This is the cover between elbow and hand of a gesturing robot arm, glossy white, 200 a year for left and right together. With the arm hanging, zero is the elbow's lower face, where the outline is an oval of 58 mm across the body and 62 mm fore and aft. The hand begins 194 mm lower with an oval of about 39 x 50 mm, its centre 14 mm nearer the body. The elbow has an 8 mm spigot and the hand a 16 mm one, both straight and 2.75 mm inside those outlines. A 16 mm tube runs down inside, 9 mm nearer the body than the elbow's centre, and bears the arm's loads. An M3 screw with a 5.7 mm head enters from the body side, 186 mm down, through the hand's spigot into that tube. The cover sees only a guest's grip.

As the tube carries the arm, this is a skin that must look right and stay light, because its weight hangs far from the shoulder. I print it in ABS as an open tube with a 2.5 mm wall, then fill, sand and paint it. Two hundred a year do not pay for a mould.

Between the two given ovals it swells to about 66 x 74 mm, like a forearm muscle, and drifts 14 mm inward to the wrist. Both open ends slip over the spigots with at least 0.25 mm a side, which leaves room for glue at the elbow. At the hand, a plain inside would keep that gap only at its mouth: the spigot is straight but the cover leans outward, so at the spigot's tip the gap would close to nothing on the body side, about 17 mm to front and back of the screw's line. The inside is therefore relieved there: an oval 0.3 mm a side larger than the spigot, cut straight up to 17 mm above the wrist, keeps that room all along it. The cut is about 0.3 mm at its deepest, which leaves 2.2 mm of wall.

The shape is the same to front and back. Turned half round, the same piece therefore fits the other arm, with its screw still on the body side.

That screw gets a 3.4 mm hole and a 6.5 mm spot face. The face is sunk just deep enough to give the head a flat seat on the curved wall.

The model, in CadQuery:

```python
"""Forearm."""

import math
import cadquery as cq

FRONT, BACK = -1, 1
PRINT_WALL = 2.5
ARM = (  # the left arm, heights from the shoulder axis
    (-558, 169, 0, 0, 0, 2), (-548, 170, 6, 14, 14, 2), (-530, 173, 8, 23, 23, 2.2), (-500, 179, 10, 30, 30, 2.3),
    (-462, 186, 14, 32, 32, 2.2), (-425, 189, 18, 25, 25, 2), (-395, 193, 22, 26, 26, 2), (-360, 199, 28, 31, 31, 2),
    (-300, 203, 33, 37, 37, 2), (-245, 204, 32, 35, 35, 2), (-220, 205, 29, 31, 31, 2), (-208, 205, 29, 31, 31, 2),
    (-185, 205, 33, 35, 35, 2), (-144, 206, 36, 40, 40, 2), (-85, 206, 38, 44, 44, 2), (-50, 204, 40, 45, 45, 2),
    (-22, 199, 43, 45, 45, 2), (0, 192, 45, 44, 44, 2), (20, 185, 40, 38, 38, 2), (35, 178, 25, 24, 24, 2), (42, 174, 0, 0, 0, 2),
)
ELBOW_LOW = -218
WRIST = -412
HAND_SCREW = -404


def along(rows, z):
    """The row at height z, on curves that never overshoot. Radii run by their squares, so that ends close round."""
    value = lambda i, j: rows[i][j] ** (2 if 2 <= j <= 4 else 1)
    rate = lambda i, j: (value(i + 1, j) - value(i, j)) / (rows[i + 1][0] - rows[i][0])

    def slope(i, j):
        p, q = rate(max(i - 1, 0), j), rate(min(i, len(rows) - 2), j)
        return 2 * p * q / (p + q) if p * q > 0 else 0

    k = min(max(sum(r[0] <= z for r in rows) - 1, 0), len(rows) - 2)
    h = rows[k + 1][0] - rows[k][0]
    t = (z - rows[k][0]) / h
    x, *squares, n = ((1 + 2 * t) * (1 - t) ** 2 * value(k, j) + t * (1 - t) ** 2 * h * slope(k, j)
                      + t * t * (3 - 2 * t) * value(k + 1, j) + t * t * (t - 1) * h * slope(k + 1, j) for j in range(1, 6))
    return (x, *(math.sqrt(max(s, 0)) for s in squares), n)


def row(rows, z, wall):
    """The row of the surface that lies wall under the skin."""
    near = [(along(rows, z + wall * math.cos(k * math.pi / 30)), wall * math.sin(k * math.pi / 30)) for k in range(31 if wall else 1)]
    left, right = (min(s * r[0] + r[1] - d for r, d in near) for s in (1, -1))
    return ((left - right) / 2, (left + right) / 2, *(min(r[j] - d for r, d in near) for j in (2, 3)), along(rows, z)[4])


def outline(rows, z, wall=0):
    """The section at height z."""
    x, half, front, back, n = row(rows, z, wall)

    def skin_point(turn, side):
        """The point turn degrees round from +X over the front or the back."""
        deep, c, s = front if side == FRONT else back, math.cos(math.radians(turn)), math.sin(math.radians(turn))
        full = (abs(c) ** n + abs(s) ** n) ** (-1 / n)
        return cq.Vector(x + half * c * full, side * deep * s * full, z)

    edges = []
    for s in (FRONT, BACK):
        points = [skin_point(15 * k, s) for k in range(13)]
        ways = [(skin_point(a + 0.1, s) - skin_point(a, s)) * 150 for a in (0, 179.9)]
        edges.append(cq.Edge.makeSpline(points, tangents=ways, parameters=list(range(13)), scale=False))
    return cq.Wire.assembleEdges(edges)


def skin(rows, low, high, wall=0):
    """The solid between two heights, lofted through sections at even steps along its flank."""
    heights = [low + (high - low) * k / 600 for k in range(601)]
    flank = [(z, along(rows, z)[1]) for z in heights]
    run = [0]
    for a, b in zip(flank, flank[1:]):
        run.append(run[-1] + math.hypot(b[0] - a[0], b[1] - a[1]))
    count = min(max(round(run[-1] / 9), 5), 30)
    inner = []
    for k in range(1, count):
        s = run[-1] * k / count
        i = sum(r <= s for r in run) - 1
        inner.append(heights[i] + (heights[i + 1] - heights[i]) * (s - run[i]) / (run[i + 1] - run[i]))
    return cq.Solid.makeLoft([outline(rows, z, wall) for z in (low, *inner, high)])


HAND_SCREW_X = 171.6  # floor of the spot face on the inside of the wrist

spigot = cq.Solid.extrudeLinear(outline(ARM, WRIST, PRINT_WALL - 0.05), [], cq.Vector(0, 0, 18))
screw_hole = cq.Workplane("YZ", origin=(HAND_SCREW_X - 2, 0, HAND_SCREW)).circle(3.4 / 2).extrude(8)
spot_face = cq.Workplane("YZ", origin=(HAND_SCREW_X, 0, HAND_SCREW)).circle(6.5 / 2).extrude(-5)

forearm = (
    cq.Workplane(obj=skin(ARM, WRIST, ELBOW_LOW))
    .cut(cq.Workplane(obj=skin(ARM, WRIST - 1, ELBOW_LOW + 1, PRINT_WALL)))
    .cut(cq.Workplane(obj=spigot).translate((0, 0, -1)))  # 0.3 a side round the hand's straight spigot
    .cut(screw_hole)
    .cut(spot_face)
)

result = forearm
```
